A gripper holds painted wheels between soft polyurethane rollers. Each roller needs a hard core so that it can turn on its pin.

Datum: the roller's middle, on its axis.
- Roller: 44 mm wide, 60 mm across at the ends and 38 mm at the waist. Its bore is turned to suit the core. At least 3.5 mm of polyurethane must remain at the waist.
- Plain bushes: two, 28 mm outside and 20 mm long, pressed in flush with the roller's ends.
- Load: 1,400 N across the axis, at the waist.
- The roller is also pushed sideways by the rim and must not creep along the core. A fitter has to be able to replace it by hand, without glue.
- 80 a year.

The core is a thin sleeve between two given sizes: 28 mm for the plain bushes inside, and at most 31 mm at the waist outside. Steel keeps its bore round at so small a wall, and a free-cutting grade suits turning.

The sleeve is 44 mm long, as wide as the roller. Its middle is 30 mm across, which leaves a 1 mm wall and 4 mm of polyurethane at the waist. At both ends a collar 4 mm long rises to 31 mm. The roller is turned 0.6 mm smaller than the sleeve and stretched over it, so it grips all round, and the collars keep it from creeping sideways.

One collar has a 1 mm lead-in on its outer edge, over which the roller is pushed on. Its tip is 29 mm across and enters the roller's middle bore of 29.4 mm. With a lead-in of 0.6 mm the tip would be 29.8 mm across, and the step inside the roller could catch on the sleeve's end by 0.2 mm a side. A flat 0.2 mm wide remains between this lead-in and the bore. The other end stays square. Leads of 0.3 mm at both ends of the bore start the plain bushes straight.

The model, in build123d:

```python
"""Roller bush. The roller's steel core, bored H7 for two liners."""

from build123d import *

ROLLER_W = 44
BUSH_D = 31
BUSH_LEAD = 1  # its tip must enter the roller's middle bore, 29.4 across
LINER_D = 28


def revolved(points):
    """The solid of a half section, given as (radius, z)."""
    return Solid.revolve(Face(Wire.make_polygon([(r, 0, z) for r, z in points])), 360, Axis.Z)


BUSH_WAIST, BUSH_COLLAR, LINER_LEAD = 30, 4, 0.3

r, waist, bore, half, step = BUSH_D / 2, BUSH_WAIST / 2, LINER_D / 2, ROLLER_W / 2, ROLLER_W / 2 - BUSH_COLLAR
with BuildPart() as part:
    add(revolved([(bore, LINER_LEAD - half), (bore + LINER_LEAD, -half), (r, -half), (r, -step), (waist, -step), (waist, step), (r, step), (r, half - BUSH_LEAD), (r - BUSH_LEAD, half),
                  (bore + LINER_LEAD, half), (bore, half - LINER_LEAD)]))

result = part.part
```
